The plastic head of a cleaning robot stands above a steel chassis plate, with a laser scanner looking out through the gap between them. Two supports hold the gap open. Design the support.

- Gap: 35 mm, from the plate's top to the head's underside.
- An M6 screw comes up through the plate and the support into a brass insert, 10 mm across and flush with the head's underside. Clamping force: 2 kN.
- The plate's hole is a slot, 13 by 8 mm, because the insert's place varies.
- Seen from the scanner's centre, the screw stands 251 mm behind and 236 mm to the side. The scanner is blind only within 45 degrees of straight back, and the support must stay inside that sector.
- Damp surroundings; 400 a year.

The scanner decides how thick this can be. The screw stands at atan(236 / 251) = 43.2 degrees, 344 mm away, which leaves 1.8 degrees or 10.6 mm beside its axis. A 20 mm tube therefore just hides in the blind sector at the nominal place; with the screw at the slot's outer end, about 2 mm of it shows, and with an 8 mm bore its play on the screw can add 1 mm. The support is therefore 14 mm outside with a 7 mm bore. The slot lets the screw come 2.9 mm nearer to the sector's edge, so 10.6 - 2.9 = 7.7 mm is left beside the axis; the tube needs 7 + 0.5 = 7.5 mm, its play included, and stays hidden.

The same 14 mm rests on both sides of the 8 mm wide slot in the plate, by at least 1.5 mm when all play goes one way. The bore is 7 mm: loose on the M6 screw, yet smaller than the 10 mm insert, so the brass and not the soft plastic takes the clamping force. The ring that bears is 40 mm², and 2,000 / 40 gives 50 MPa.

With its 3.5 mm wall the piece is simply S235 tube sawn to 35 mm and powder-coated. It stays loose, held only by the screw, so it can follow the insert wherever the moulding puts it.

CAD program (FreeCAD, mm):

```python
"""Post."""

import FreeCAD as App
import Part
from FreeCAD import Vector

COWL_Z = 345
PLATE_Z = 310


def pipe(d, wall, long):
    outer = Part.makeCylinder(d / 2, long)
    bore = Part.makeCylinder(d / 2 - wall, long)
    return outer.cut(bore)


PIPES = {"post": (14, 3.5, COWL_Z - PLATE_Z)}  # the post hides in the lidar's blind sector

result = pipe(*PIPES["post"])
Part.show(result)
```
